At one end of a conveyor's drum motor the leads leave a hollow 12 mm shaft, and this part covers them and carries two M12 panel sockets that face the robot's rear. The shaft stands 8 mm out of an upright side plate with a 6 mm high nut, 17 mm across flats, on it; the plate ends in a 30 mm radius about the shaft and has M3 threads 22 mm above and below it. Each socket has 10 mm of thread, a 3 mm nut 15 mm across flats and a plug body 15 mm in diameter. It is used indoors, must stand being unplugged by hand, and one is needed a year.

A hollow cap with a flat side for the sockets has thin walls, bosses and cross holes. For one piece a year I print it in nylon powder, which needs no mould and no supports inside.

The cap is 58 mm round, just inside the plate's end, and 24 mm high with 2.5 mm walls. That leaves 13.5 mm above the shaft's end for the leads to turn.

Toward the rear, a flat face stands 30 mm from the shaft. Its wall is 6 mm thick toward the sides, against the pull of unplugging, and with the 3 mm nut that uses 9 of the socket's 10 mm of thread. The round bore thins the wall to 3.5 mm in the middle, so each nut bears only on its outer part; I accept that for plugs that are rarely pulled. The 12.3 mm holes sit 18 mm apart, one above the other, so the nuts' 17.3 mm corners just pass.

Two full-height bosses take the M3 screws, so tightening doesn't bend the top.

The part in build123d (millimetres):

```python
"""Terminal cap. Over the drum motor's hollow stub, outward from the side plate's face at z = 0; on the robot -x points to the rear and +y up."""

from build123d import *

UP = (0, 0, 1)
LEFT = (1, 0, 0)
CUT = Mode.SUBTRACT
CLEAR = {3: 3.4, 4: 4.5, 5: 5.5, 6: 6.6, 8: 9}
PRINT_PLAY = 0.3
CAP_D, CAP_H, CAP_T, CAP_BOLTS, CAP_PLUGS, M12_D = 58, 24, 2.5, [(0, 22), (0, -22)], (9, -9), 12


def facing(point, way, x_dir=None):
    return Plane(point, x_dir=x_dir, z_dir=way).location


def at_z(points, z):
    return [(x, y, z) for x, y in points]


def block(xs, ys, zs, mode=Mode.ADD):
    with Locations((min(xs), min(ys), min(zs))):
        Box(abs(xs[1] - xs[0]), abs(ys[1] - ys[0]), abs(zs[1] - zs[0]), align=Align.MIN, mode=mode)


def boss(d, length, points=((0, 0, 0),), way=UP, mode=Mode.ADD):
    with Locations(*[facing(p, way) for p in points]):
        Cylinder(d / 2, length, align=(Align.CENTER, Align.CENTER, Align.MIN), mode=mode)


def holes(d, depth, points=((0, 0, 0),), way=UP):
    boss(d, depth, points, way, CUT)


CAP_FLAT, CAP_WALL = CAP_D / 2 + 1, 6

with BuildPart() as cap:
    boss(CAP_D, CAP_H)
    fillet(cap.edges().group_by(Axis.Z)[-1], CAP_T)
    block((-CAP_FLAT, 0), (-21, 21), (0, CAP_H))
    holes(CAP_D - 2 * CAP_T, CAP_H - CAP_T)
    block((CAP_WALL - CAP_FLAT, 0), (CAP_T - 21, 21 - CAP_T), (0, CAP_H - CAP_T), CUT)
    boss(10, CAP_H - CAP_T, at_z(CAP_BOLTS, 0))
    holes(CLEAR[3], CAP_H, at_z(CAP_BOLTS, 0))
    holes(M12_D + PRINT_PLAY, CAP_WALL, [(-CAP_FLAT, v, CAP_H / 2 - 1) for v in CAP_PLUGS], LEFT)

result = cap.part
```
